The operator turns a feed screw by hand and needs to see how far the table has gone, to 0.1 mm. Please design the graduated dial. The screw advances 4 mm a turn.

Take the shoulder on the screw as datum. Outboard of it the shaft is 14 in diameter; the shoulder itself is 17. A fixed pointer ends 0.5 inboard of the shoulder's plane, with its tip 34 to 35.5 above the shaft's axis. A locknut 28 in diameter stops 3 inboard of the same plane. The handwheel's hub starts 59 outboard, and a sleeve of 24 outside diameter fills whatever you leave. The handwheel's end screw clamps the whole stack against the shoulder. Expect oily hands and splashes of emulsion. 200 a year.

One turn is 4 mm, so 40 marks, 9° apart, read 0.1 mm each. The outside diameter is 70: that brings the rim to 35 above the axis, level with the pointer's tip, and spaces the marks 5.5 apart, which is easy to read.

The dial is turned from C45. The marks are notches milled into the rim, 0.2 deep and about 1 wide. They run 4 in from the inboard edge, where the pointer is. Being cut into the steel, they don't wipe off as printed marks could. If all 40 were alike and had no figures, the operator would have to count up to 39 marks to know how far the table has gone within a turn. So every fifth mark is 7 long, and every tenth, one for each millimetre, has its figure, 0 to 3, stamped outboard of it before chroming, 4 high and 0.2 deep. That leaves 1 between mark and figure, and 2 from there to the outboard edge. Now the operator counts at most four marks on from a long one. The figures stand upright to someone at the handwheel; they rise as it is turned clockwise, and fall as it is turned back. Chrome keeps emulsion from rusting the rim.

The bore is 14, to slide on the shaft, and is masked from the chrome so that it keeps its size. There is no key: the end screw grips the dial between shoulder and sleeve. It is 14 thick, which leaves 45 for the sleeve. Both outer edges have a 0.5 chamfer for the fingers.

CAD program (CadQuery, mm):

```python
"""Feed dial."""

import cadquery as cq

FEED_END = 14
DIAL_D = 70
DIAL_L = 14
TICK_D = 1.5
TICK_L = 4
LONG_TICK_L = 7
MARK_DEPTH = 0.2
FIGURE_H = 4
FIGURE_X = -12  # the figures' feet
LEAD = 0.5

dial = (
    cq.Workplane("YZ")
    .circle(DIAL_D / 2)
    .extrude(-DIAL_L)
    .edges("%CIRCLE")
    .chamfer(LEAD)
    .faces(">X")
    .workplane()
    .hole(FEED_END)
)

# one for 0.1 of travel, every fifth longer
for k in range(5):
    ticks = (
        cq.Workplane("YZ")
        .polarArray((DIAL_D + TICK_D) / 2 - MARK_DEPTH, 9 * k, 360, 8)
        .circle(TICK_D / 2)
        .extrude(-LONG_TICK_L if k == 0 else -TICK_L)
    )
    dial = dial.cut(ticks)

# outlines of the stamped figures 0 to 3, across and up, in eighths of their height
FIGURES = [
    [[(0, 0), (5, 0), (5, 8), (0, 8)], [(1, 1), (4, 1), (4, 7), (1, 7)]],
    [[(2, 0), (3, 0), (3, 8), (2, 8)]],
    [[(0, 0), (5, 0), (5, 1), (1, 1), (1, 4), (5, 4), (5, 8), (0, 8), (0, 7), (4, 7), (4, 5), (0, 5)]],
    [[(0, 0), (5, 0), (5, 8), (0, 8), (0, 7), (4, 7), (4, 5), (0, 5), (0, 4), (4, 4), (4, 1), (0, 1)]],
]

# one for each millimetre, rising as the handwheel is turned clockwise
unit = FIGURE_H / 8
for k, outlines in enumerate(FIGURES):
    figure = cq.Workplane("XY", origin=(FIGURE_X, 0, DIAL_D / 2 - MARK_DEPTH))
    for outline in outlines:
        figure = figure.polyline([(up * unit, (2.5 - across) * unit) for across, up in outline]).close()
    dial = dial.cut(figure.extrude(1).rotate((0, 0, 0), (1, 0, 0), -90 * k))

result = dial
```
